Rubber seal of a grease gun's follower, which pushes grease forward out of a barrel or a cartridge. Datum: its front clamping face; forward is toward the grease.

- Barrel bore: 54.75 mm. Cartridge bore: 51.8 mm, entered from its open end. It must seal in both.
- Rod through the middle: 7.94 mm, sliding.
- Clamped between a 42 mm plate in front and a 49.5 mm support behind, held 3.0 mm apart by two 6 mm spacers, 13.5 mm either side of the axis.
- Grease pressure: 0.13 to 0.5 bar from the spring, 1 bar when the user pushes as well.
- Air must be able to slip past from behind when the follower is drawn back.
- Mineral-oil grease, −10 to +50 °C.
- 50,000 a year.

Two bores 3 mm apart in size rule out a solid ring, so this is a cup with a thin lip that points forward. Grease pressure spreads the lip against the wall, and air from behind can fold it inward.

Nitrile stands the grease. The cup is compression moulded, parted at the lip's edge.

The lip is 55.6 mm across, which presses it 0.4 mm into the barrel's wall all round. It is 1.2 mm thick, so that it folds 1.9 mm inward for the cartridge. Ahead of it the cup narrows to a 49.8 mm nose, which enters the cartridge with 1 mm to spare and leads the lip in.

The bore is 7.5 mm, tight on the rod. The disc is 3 mm thick, the same as the gap, and a 0.4 mm rib gives it a definite squeeze. The spacer holes are 5.6 mm, so they seal too. Whether the lip stands 1 bar in cold and heat needs a test.

CAD program (FreeCAD, mm):

```python
"""Follower seal. A thin-walled cup: the lip points forward, to -z, and grease spreads it against the wall; it folds in to the bore of a cartridge, led by its nose."""

import FreeCAD as App
import Part
from FreeCAD import Vector

ROD_HOLE = 8.3
PLATE_D = 42
RIVET_PITCH = 27
SEAL_T, SEAL_HEEL_D, SEAL_BORE, SEAL_SPACER_HOLE, SEAL_RIB_D, SEAL_RIB_H = 3, 46, 7.5, 5.6, 38, 0.4
LIP_D, LIP_Z, LIP_T, NOSE_D, NOSE_Z = 55.6, -1.6, 1.2, 49.8, -5.5


def turned(*points):
    """The solid of an (r, z) outline about z."""
    outline = Part.makePolygon([Vector(r, 0, z) for r, z in points + points[:1]])
    return Part.Face(outline).revolve(Vector(0, 0, 0), Vector(0, 0, 1), 360)


lip, heel, nose, disc, rib, bore = LIP_D / 2, SEAL_HEEL_D / 2, NOSE_D / 2, PLATE_D / 2, SEAL_RIB_D / 2, SEAL_BORE / 2
seal = turned((bore, 0), (rib - 0.8, 0), (rib - 0.3, -SEAL_RIB_H), (rib + 0.3, -SEAL_RIB_H), (rib + 0.8, 0), (disc - 0.3, 0), (disc, SEAL_T - LIP_T),
              (heel - 0.4, SEAL_T - LIP_T), (lip - LIP_T, LIP_Z + 0.3), (nose - LIP_T, NOSE_Z), (nose, NOSE_Z), (lip, LIP_Z), (lip, LIP_Z + 0.8),
              (heel, SEAL_T), (ROD_HOLE / 2 + 0.2, SEAL_T), (bore, 0.8))
spacer_holes = [Part.makeCylinder(SEAL_SPACER_HOLE / 2, SEAL_T, Vector(x, 0, 0)) for x in (-RIVET_PITCH / 2, RIVET_PITCH / 2)]

result = seal.cut(spacer_holes)
Part.show(result)
```
